Design the first link of a finger-driven linkage. It is clamped to a motor-driven spindle and carries the next link at its far end. Low inertia matters, because the finger feels it.

Zero: the spindle's axis, at the arm's mid-height; x runs to the far pivot.

- Spindle: 11.99 mm in diameter, with a flat 5.6 mm from the axis on the -x side, centred 2 mm below zero. A 2.4 mm key hole in it, on the same side and 4.55 mm above zero, must stay reachable.
- The spindle's collar lies 6.9 mm below zero; the tower's plate is 11 mm above.
- Far pivot at x = 63 mm, on two flanged bearings 7 mm outside and 3 wide with the flange, one from above and one from below. Their flanges are 8.1 mm across and 0.8 thick. The next link's fork leaves 13.8 mm between their flanges.
- Load: 10 N down, 75 mm beyond the far pivot; torque 0.047 N m.

Two a year.

The arm should be light but tall at the pivot, where height spreads the bearings. It is 13.8 mm high throughout. The bearings' centres are then 12.4 mm apart, and 10 N at 75 mm loads each with about 60 N.

In plan it tapers from 13 to 10 mm. A pocket of 44 x 6 mm from each side leaves a 2 mm web in the middle, so weight goes while both flanks stay.

Round the 12 mm bore the hub has a radius of 9 mm. The 3 mm wall holds an M3 set screw, which presses on the spindle's flat. The torque is too small to need a key. A 2.4 mm hole above it keeps the way to the spindle open.

The far bore is 7.02 mm, so that the bearings can be bonded. The arm is milled from 6061-T6.

The model, in CadQuery:

```python
"""Master arm."""

import math
import cadquery as cq

BASE_T = 6
MASTER_PROXIMAL = 63
MASTER_LINK_Z = 20
ARM_H, ARM_ROOT_R, ARM_END_R = 13.8, 6.5, 5
ARM_HUB_R, ARM_HUB_FILLET, ARM_SCREW_Z = 9, 8, -2  # the screw's height counts from the arm's mid-height
ARM_POCKET_W, ARM_POCKET_L, ARM_WEB = 6, 44, 2
MASTER_BEARING = (3, 7, 3, 4.3, 8.1, 0.8)  # F683
RING_OUT = 0.4
BARREL_D = 12
FOOT_FLANGE = 0.8
FOOT_SPIGOT_L = 4
INNER_COUPLING_GAP = 0.3
INNER_COUPLING_SCREWS = (1.75, 12.25)
KEY_HOLE = 2.4
FOOT_BEARING_Z = BASE_T + MASTER_BEARING[5] - MASTER_BEARING[2]
SMALL_LEAD_IN = 0.2
BOND = 0.02  # play of a seat that is bonded with retaining compound; a press would take the clearance out of such thin rings
MASTER_SEAT = MASTER_BEARING[1] + BOND


def polar(r, angle, x=0):
    return (x + r * math.cos(math.radians(angle)), r * math.sin(math.radians(angle)))


SPINDLE_STEP = FOOT_BEARING_Z + MASTER_BEARING[2] + RING_OUT
BARREL_Z = SPINDLE_STEP + FOOT_FLANGE
FOOT_TOP = BARREL_Z + FOOT_SPIGOT_L
INNER_COUPLING_Z = FOOT_TOP + INNER_COUPLING_GAP
KEY_HOLE_Z = INNER_COUPLING_Z + INNER_COUPLING_SCREWS[1]  # the coupling is tightened through it last, when the spindle stands on the base's bearing


def arm_outline():
    flank = 90 - math.degrees(math.asin((ARM_ROOT_R - ARM_END_R) / MASTER_PROXIMAL))
    corner = flank - math.degrees(math.acos(ARM_ROOT_R / ARM_HUB_R))  # where the flank meets the hub
    return (
        cq.Workplane("XY")
        .moveTo(*polar(ARM_HUB_R, -corner))
        .lineTo(*polar(ARM_END_R, -flank, MASTER_PROXIMAL))
        .threePointArc((MASTER_PROXIMAL + ARM_END_R, 0), polar(ARM_END_R, flank, MASTER_PROXIMAL))
        .lineTo(*polar(ARM_HUB_R, corner))
        .threePointArc((-ARM_HUB_R, 0), polar(ARM_HUB_R, -corner))
        .close()
    )


arm = arm_outline().extrude(ARM_H / 2, both=True)
arm = arm.edges("|Z").edges("<X").fillet(ARM_HUB_FILLET)
arm = arm.faces(">Z").workplane(origin=(0, 0, 0)).hole(BARREL_D)
arm = arm.faces(">Z").workplane(origin=(MASTER_PROXIMAL, 0, 0)).hole(MASTER_SEAT)  # seat for two bearings F683
arm = arm.faces("<Z or >Z").edges("%CIRCLE").filter(lambda e: e.IsClosed()).chamfer(SMALL_LEAD_IN)

pocket = (
    cq.Workplane("XY", origin=(MASTER_PROXIMAL / 2, 0, ARM_WEB / 2))
    .slot2D(ARM_POCKET_L, ARM_POCKET_W)
    .extrude(ARM_H / 2)
)
arm = arm.cut(pocket).cut(pocket.mirror("XY"))

for d, z in ((3, ARM_SCREW_Z), (KEY_HOLE, KEY_HOLE_Z - MASTER_LINK_Z)):  # M3, and the way for the coupling's key
    arm = arm.cut(cq.Workplane("YZ", origin=(-ARM_HUB_R, 0, z)).circle(d / 2).extrude(ARM_HUB_R))

result = arm
```
